Two chain wheels ride on the lifting ram of a small forklift, and double its stroke.

- Chain: leaf chain 12 mm high, which needs 16 mm between its guides. It wraps half round, and its two falls hang 77 mm apart, centre to centre.
- Bearing: one 6205, 25 × 52 × 15 mm, centred under the chain. It must be replaceable. A spacer 32 mm across bears on its inner ring from one side.
- Room: the wheel moves between two plates 102 mm apart. On the spacer's side a cable pulley begins 13.5 mm from the chain's middle.
- Load: 6.3 kN on the wheel at the relief pressure, turning slowly.
- Cement dust settles on everything.
- Make 40 a year.

The falls set the tread: 77 mm less one chain height of 12 leaves 65 mm. Rims of 90 mm stand 12.5 mm above it, so they cover the full chain, and 6 mm stays free to each plate. The wheel is 26 mm wide. With 4 mm rims that leaves an 18 mm groove, and 0.5 mm to the pulley.

The bearing sits centrally in a 51.98 mm seat, a light press that stops the outer ring creeping. It rests on a shoulder with a 46 mm opening, which the 32 mm spacer passes. A circlip in a 55 mm groove holds the other side, so the bearing can be changed. Even under that groove, 5 mm of metal remains below the chain.

Nothing on the wheel keeps cement dust out of the bearing: a gap of 7 mm stays open round the spacer, and the circlip's side is open too. A plain 6205 would soon wear out there. So I fit a 6205-2RS, which has the same size and a seal on each side. Of the spacer's designer I ask a chamfer of 0.5 mm on both ends: that leaves a face 31 mm across, which presses on the inner ring and not on the seal, whichever way round the spacer goes in.

C45 wears well enough against a slow chain. At 40 a year I turn it from bar, with tread and bearing seat in one chucking so that the chain runs true.

The model, in CadQuery:

```python
"""Sheave."""

import cadquery as cq

SHEAVE_D = 90
SHEAVE_TREAD_D = 65
SHEAVE_W = 26
SHEAVE_RIM = 4
BALL_W = 15  # ball bearing 6205-2RS, sealed against cement dust
BALL_SEAT_D = 51.98
CLIP_GROOVE_D = 55
CLIP_GROOVE_W = 2.15

r, tread, seat, half, edge = SHEAVE_D / 2, SHEAVE_TREAD_D / 2, BALL_SEAT_D / 2, SHEAVE_W / 2, SHEAVE_W / 2 - SHEAVE_RIM

# The half section of a round piece, as radius and height.
half_section = [
    (seat - 3, -half),
    (r, -half),
    (r, -edge),
    (tread, -edge),
    (tread, edge),
    (r, edge),
    (r, half),
    (seat + 1, half),
    (seat, half - 1),
    (seat, -BALL_W / 2),
    (seat - 3, -BALL_W / 2),
]
sheave = cq.Workplane("XZ").polyline(half_section).close().revolve(360, (0, 0, 0), (0, 1, 0))

clip_groove = cq.Workplane("XY").workplane(offset=BALL_W / 2).circle(CLIP_GROOVE_D / 2).extrude(CLIP_GROOVE_W)
sheave = sheave.cut(clip_groove)

result = sheave
```
